- Carries a soft bumper and its contact ribbon round one end of a mobile robot.
- Datum: the outer face of a 4 mm steel rim, at the bumper's mid-height. In plan the rim is a bow of R1090 over 15.7 degrees each side of the middle, then R140 corners.
- Bumper: hollow, 35 mm high inside, to 77 degrees round each corner. Two lips 2.5 mm thick lie against the rim with a 20 mm mouth between them, and must hold without glue.
- Ribbon: 16 x 4 mm, needs a flat, unbroken bed. Its 7 mm plug passes inward 90 mm to the right of the middle.
- A rib in the bumper stands 8.8 mm out from the rim and must not touch the ribbon at rest.
- 2,000 a year; knocks and wet floors.

The section is the same all the way round, so it is extruded in 6063, bent while soft and then aged to T6. A T does both jobs. Its neck, 20 mm high and 2.5 mm deep, fills the bumper's mouth and leaves a groove for each lip. Its head, 26 mm high and 2 mm thick, overlaps each lip by 3 mm and gives the ribbon a flat face.

The depth adds up closely: 4.5 mm of rail and 4 mm of ribbon make 8.5 mm, which leaves 0.3 mm to the bumper's rib. Six M4 countersunk screws hold the rail to the rim, with their heads flush so that the ribbon lies flat.

The rail stops at 74 degrees, inside the bumper's closed ends. A 9 mm hole lets the ribbon's plug through.

The part in FreeCAD (millimetres):

```python
"""Bumper rail. A bent T section; the bumper's lips hook behind its head.

The front faces -y and the right is -x. The origin lies at the bumper's mid-height, 560 behind the rim's outer face at the middle.
"""

import math
import FreeCAD as App
import Part
from FreeCAD import Vector

SIDES = (1, -1)
HALF_W, NOSE, END_R, CORNER_R = 407, 570, 1100, 150
CORNER_X = HALF_W - CORNER_R
END_ANGLE = math.degrees(math.asin(CORNER_X / (END_R - CORNER_R)))
CORNER_Y = (END_R - CORNER_R) * math.cos(math.radians(END_ANGLE)) - (END_R - NOSE)
RIM_INSET = 10
EDGE_NECK = (20, 2.5)
EDGE_HEAD = (26, 2)
EDGE_ANGLE = 74
RIBBON_TAIL_X, EDGE_SCREW_ANGLES = -90, (8, 40, 70)
UP = Vector(0, 0, 1)
LEFT = Vector(1, 0, 0)
FRONT = Vector(0, -1, 0)
CLEAR = {3: 3.4, 4: 4.5, 5: 5.5, 6: 6.6, 8: 9, 10: 11}  # ISO 273, medium


def on_rim(angle, z, out=0):
    """The point on the front rim where it faces that angle off straight ahead, and the direction outward."""
    turn, side = abs(angle), math.copysign(1, angle)
    if turn < END_ANGLE:
        centre, r = Vector(0, END_R - NOSE, z), END_R
    else:
        centre, r = Vector(side * CORNER_X, -CORNER_Y, z), CORNER_R
    a = math.radians(angle - 90)
    way = Vector(math.cos(a), math.sin(a), 0)
    return centre + way * (r - RIM_INSET + out), way


def round_the_nose(section, angle):
    """Sweeps a section of (distance out from the rim, height) round the front end, to that angle on each corner."""
    points = [Vector(0, RIM_INSET - NOSE - u, v) for u, v in section]
    face = Part.Face(Part.makePolygon(points + points[:1]))
    bow, corner = Vector(0, END_R - NOSE, 0), Vector(CORNER_X, -CORNER_Y, 0)
    end = face.rotated(bow, UP, END_ANGLE).revolve(corner, UP, angle - END_ANGLE)
    middle = face.rotated(bow, UP, -END_ANGLE).revolve(bow, UP, 2 * END_ANGLE)
    return middle.multiFuse([end, end.mirror(Vector(0, 0, 0), LEFT)]).removeSplitter()


def edge_screws(z, out):
    return [on_rim(s * angle, z, out) for s in SIDES for angle in EDGE_SCREW_ANGLES]


def edge_section():
    (neck, rise), (head, t) = EDGE_NECK, EDGE_HEAD
    half = [(0, neck / 2), (rise, neck / 2), (rise, head / 2), (rise + t, head / 2)]
    return half + [(u, -v) for u, v in half[::-1]]


def countersinks(d, places):
    """Seats of ISO 10642 screws whose heads lie flush at these places."""
    r, head_r = CLEAR[d] / 2, 1.12 * d
    over = 1  # the 90 degree cone runs on this far above the surface
    profile = [(0, over), (head_r + over, over), (r, r - head_r), (r, -12), (0, -12)]
    seats = []
    for point, way in places:
        points = [point + UP * u + way * v for u, v in profile]
        face = Part.Face(Part.makePolygon(points + points[:1]))
        seats.append(face.revolve(point, way, 360))
    return seats


rail = round_the_nose(edge_section(), EDGE_ANGLE)
rail = rail.cut(countersinks(4, edge_screws(0, EDGE_NECK[1] + EDGE_HEAD[1])))
rail = rail.cut(Part.makeCylinder(4.5, 60, Vector(RIBBON_TAIL_X, -NOSE + 30, 0), FRONT))

result = rail
Part.show(result)
```
